An overhead camera hangs from an arm beside a tall support on a workbench. Design that support.

- Datum: top of a foot plate, z = 0, with the support's axis at x = y = 0.
- Foot plate: 110 × 100 mm (x × y). Two M6 screws come up through it at x = ±24, y = 0, and rise 15.5 mm.
- Camera arm: a bar 45 mm high that lies against a flat face at y = −20. Its two M5 screws sit at x = −12, z = 785.5 and 809.5, and reach 10 mm past that face.
- The camera hangs 196 mm to the side, toward −x.
- Cable clips, 26 mm square, are stuck on the side toward +x at several heights.
- A hand may push the camera with 100 N from any side without leaving a permanent bend.
- 200 a year, dry rooms.

Pushed at the camera, the support sees about 80 N m of bending at its foot and 20 N m of torsion. A closed section suits both: 60 × 40 mm with 3.5 mm walls, 820 mm long. The weaker way it has 8,000 mm³, so the stress is 10 MPa, and the top gives 1.5 mm.

The foot screws need threads inside a hollow bar. Extruding 6063 puts two round screw ports into the section, at x = ±24, so sawing and tapping M6 20 mm deep finishes the end without a welded plate. Tipping about the 60 mm side loads each screw with 80 / (2 × 0.020) = 2,000 N, which 15.5 mm of thread carries.

A 3.5 mm wall is thin for M5 threads, so the arm's screws get two Ø7 holes for blind rivet nuts. The flat 40 mm sides take the cable clips. The post is left bright.

The model, in CadQuery:

```python
"""Post."""

import cadquery as cq

PITCH = {2: 0.4, 2.5: 0.45, 3: 0.5, 4: 0.7, 5: 0.8, 6: 1, 8: 1.25, 12: 1.75}  # ISO 261
RIVET_HOLE = {5: 7, 6: 9}
POST = (60, 40, 820)
POST_WALL = 3.5
POST_THREAD = 20
CAMERA_ARM, ARM_SCREWS, ARM_SCREW_X = (220, 10, 45), 24, -12


def pair(span, y=0):
    return [(-span / 2, y), (span / 2, y)]


def post_ports():
    return pair(POST[0] - 2 * POST_WALL - 5)


def rounded_bar(width, depth, height):
    return cq.Workplane("XY").rect(width, depth).extrude(height).edges("|Z").fillet(2)


def make_post():
    width, depth, height = POST
    ports = cq.Workplane("XY").pushPoints(post_ports()).circle(5.5).extrude(height)  # screw ports
    arm_screws = [(ARM_SCREW_X, height - CAMERA_ARM[2] / 2 + z) for z, _ in pair(ARM_SCREWS)]
    return (
        rounded_bar(width, depth, height)
        .cut(rounded_bar(width - 2 * POST_WALL, depth - 2 * POST_WALL, height))
        .union(ports)
        .faces("<Z")
        .workplane(origin=(0, 0, 0))
        .pushPoints(post_ports())
        .cboreHole(6 - PITCH[6], 6, POST_THREAD)
        .copyWorkplane(cq.Workplane("XZ", origin=(0, -depth / 2, 0)))
        .pushPoints(arm_screws)
        .hole(RIVET_HOLE[5], POST_WALL)
    )


result = make_post()
```
